A forming tool on our glass lathe swings on a 16 mm shaft. A gearbox carries the shaft's driven end. I need the support for its other bearing.

The datum is the shaft axis, 100 mm above a flat base plate. From below, that plate offers two M6 screws 18 mm either side of the axis and two 5 mm dowels 34 mm either side, all in one line. The screws stand 12.5 mm out of the plate and the dowels 8 mm.

The bearing is 35 mm outside and 11 mm wide, and takes 200 N at worst. A 21 mm collar nose presses on its inner ring from each side. The outer side must be open for fitting the bearing.

Two small parts also fix here. A position switch with an M8 × 1 thread sits 21.8 mm to the rear and 15.9 mm below the axis. A spring's M6 anchor screw sits 38 mm to the rear and 84 mm below. Build rate: 20 a year.

A flat plate on edge does the whole job. It is 6061-T6, 15 mm thick and 90 mm wide, which leaves 4 mm of metal outside the anchor thread.

Thickness follows from the bearing: 11 mm of seat plus a 4 mm lip. The lip's opening is 30 mm, so the inner collar's 21 mm nose reaches the inner ring with 4.5 mm to spare all round. The seat is bored 0.02 mm under the bearing's size. The press fit holds the outer ring, and no cover is needed.

Seat, switch thread and anchor thread are milled from the bearing's side in one set-up. The switch hole keeps 5.5 mm of wall to the seat.

The foot is then drilled for two M6 threads, 14 mm deep, and two reamed dowel holes. The dowels fix the stand's place, so the shaft lines up again after it has been taken off.

The part in FreeCAD (millimetres):

```python
"""Bearing stand. The origin is on the shaft axis, in the lip's outside face; x points to the rear, y up and z along the shaft to the bearing's open side."""

import math
import FreeCAD as App
import Part
from FreeCAD import Vector

BEARING_OUTSIDE, BEARING_WIDTH = 35, 11  # sealed
SWING = (-36, 60)
BASE_DOWN = -100
STAND_W = 90
STAND_UP = 44
STAND_CORNER = 3
BEARING_STAND_T = 15
STAND_BOLT, STAND_DOWEL, DOWEL_D, DOWEL_L = 18, 34, 5, 16  # from below
STAND_LIP = 30
SPRING_ANCHOR = (38, -84)
FLAG_ANGLE = 0
TOOL_SENSOR_R = 27
PITCH = {3: 0.5, 4: 0.7, 5: 0.8, 6: 1, 8: 1.25, 10: 1.5, 12: 1.75}
SLIP, TIGHT, EDGE = 0.02, 0.02, 0.5  # play of a dowel in its reamed hole; a seat under its bearing's size; lead-in chamfer
Y = Vector(0, 1, 0)
Z = Vector(0, 0, 1)


def polar(r, angle, z=0):
    return Vector(r * math.cos(math.radians(angle)), r * math.sin(math.radians(angle)), z)


def drill(shape, holes):
    """Cuts holes. Under a blind thread the core hole runs on three pitches."""
    for at, along, d, depth, kind in holes:
        shape = shape.cut(Part.makeCylinder(d / 2, depth, at, along))
        if kind == "blind tap":
            shape = shape.cut(Part.makeCylinder((d - PITCH[d]) / 2, depth + 3 * PITCH[d], at, along))
        if kind == "blind ream":
            shape = shape.cut(Part.makeCylinder(d / 2 - 0.12, depth + 2, at, along))
    return shape


def seat(shape, d, mouth, floor):
    """Cuts a bore with a lead-in at its mouth."""
    way = math.copysign(EDGE, floor - mouth)
    points = [(0, mouth), (d / 2 + EDGE, mouth), (d / 2, mouth + way), (d / 2, floor), (0, floor), (0, mouth)]
    section = Part.Face(Part.makePolygon([Vector(r, 0, z) for r, z in points]))
    return shape.cut(section.revolve(Vector(0, 0, 0), Z, 360))


def chamfered_outline(wide, up, down, corner):
    return [(-wide / 2, -down), (wide / 2, -down), (wide / 2, up - corner), (wide / 2 - corner, up), (corner - wide / 2, up), (-wide / 2, up - corner)]


STAND_OUTLINE = chamfered_outline(STAND_W, STAND_UP, -BASE_DOWN, STAND_CORNER)


def stand_foot_holes(thick):
    return [(Vector(side * x, BASE_DOWN, thick / 2), Y, d, depth, kind) for side in (-1, 1)
            for x, d, depth, kind in ((STAND_BOLT, 6, 14, "blind tap"), (STAND_DOWEL, DOWEL_D + SLIP, DOWEL_L / 2 + 1, "blind ream"))]


TOOL_SENSOR_AT = polar(TOOL_SENSOR_R, FLAG_ANGLE + SWING[0], BEARING_STAND_T)
BEARING_STAND_HOLES = [(Vector(*SPRING_ANCHOR, BEARING_STAND_T), -Z, 6, BEARING_STAND_T, "tap"), (TOOL_SENSOR_AT, -Z, 8, BEARING_STAND_T, "fine tap")]

outline = Part.makePolygon([Vector(x, y, 0) for x, y in STAND_OUTLINE + STAND_OUTLINE[:1]])
stand = Part.Face(outline).extrude(Z * BEARING_STAND_T)
stand = stand.cut(Part.makeCylinder(STAND_LIP / 2, BEARING_STAND_T))
stand = seat(stand, BEARING_OUTSIDE - TIGHT, BEARING_STAND_T, BEARING_STAND_T - BEARING_WIDTH)
stand = drill(stand, BEARING_STAND_HOLES + stand_foot_holes(BEARING_STAND_T))

result = stand
Part.show(result)
```
